- Centres a heavy tool as a robot docks with it, then takes twist between the two.
- Datum: the aluminium body's front face.
- Body: hole 16 H7, 24 mm deep, with an 8 mm hole on through to the rear. An M6 thread from the side meets the hole 12 mm below the face.
- Tool: hardened 16 mm bush, which may arrive 1.5 mm off centre.
- The tool must be centred before it comes within 24 mm of the face, where a boss begins to enter it.
- Load: 7,200 N sideways, 10 mm above the face.
- Thousands of dockings, greased, in a weld shop. A worn pin must come out without harm to the body.
- 1,200 a year.

The bush rubs on the pin at each docking, so the skin must be hard, while a sideways blow asks for a tough core. I turn it from 16MnCr5, case-harden and grind it.

It stands out 40 mm. The last 14 mm taper from 16 to 12.5 mm, which catches 1.75 mm of offset, and the full diameter is in the bush 2 mm before the boss arrives. The tip is rounded by 1 mm.

The shank is 16.04 mm for a press fit, with a 2 mm lead-in at its foot. A waist 14 mm across and 7 mm wide takes the point of an M6 set screw, so any mark it leaves stays below the surface and does not score the hole when the pin is pressed out. The waist is also the weakest section. If the hole gave no support above it, 7,200 N x 25.5 mm / 265 mm³ would give 690 MPa at its lower end, about the core's yield point, so the press fit above it must carry its share. A 5 mm bore runs right through.

The model, in FreeCAD:

```python
"""Guide pin."""

import FreeCAD as App
import Part
from FreeCAD import Vector

GLAND_R = 0.6
PIN_D = 16
PIN_H = 40
PIN_TIP_D = 12.5
PIN_TIP_R = 1
PIN_TAPER_L = 14
PIN_BORE = 5
PIN_SCREW_AT = 12
PIN_DEPTH, PIN_GRIP, PIN_LEAD, PIN_WAIST_D, PIN_WAIST_W = 24, 0.04, (0.6, 2), 14, 7


def circles(shape, radius):
    """The circular edges of a shape with the given radius."""
    return [e for e in shape.Edges
            if isinstance(e.Curve, Part.Circle) and abs(e.Curve.Radius - radius) < 1e-4]


r, shank = PIN_D / 2, (PIN_D + PIN_GRIP) / 2
waist_r = PIN_WAIST_D / 2
waist_low = -PIN_SCREW_AT - PIN_WAIST_W / 2
waist_high = -PIN_SCREW_AT + PIN_WAIST_W / 2

# Half section, with the waist as a groove open outward
points = [
    (PIN_BORE / 2, -PIN_DEPTH),
    (r - PIN_LEAD[0], -PIN_DEPTH),
    (shank, PIN_LEAD[1] - PIN_DEPTH),
    (shank, waist_low),
    (waist_r, waist_low),
    (waist_r, waist_high),
    (shank, waist_high),
    (shank, 0),
    (r, 0),
    (r, PIN_H - PIN_TAPER_L),
    (PIN_TIP_D / 2, PIN_H),
    (PIN_BORE / 2, PIN_H),
]
section = Part.Face(Part.makePolygon([Vector(x, 0, z) for x, z in points + points[:1]]))
pin = section.revolve(Vector(0, 0, 0), Vector(0, 0, 1), 360)

# Round the waist's root corners and the tip
pin = pin.makeFillet(GLAND_R, circles(pin, waist_r))
pin = pin.makeFillet(PIN_TIP_R, circles(pin, PIN_TIP_D / 2))

result = pin
Part.show(result)
```
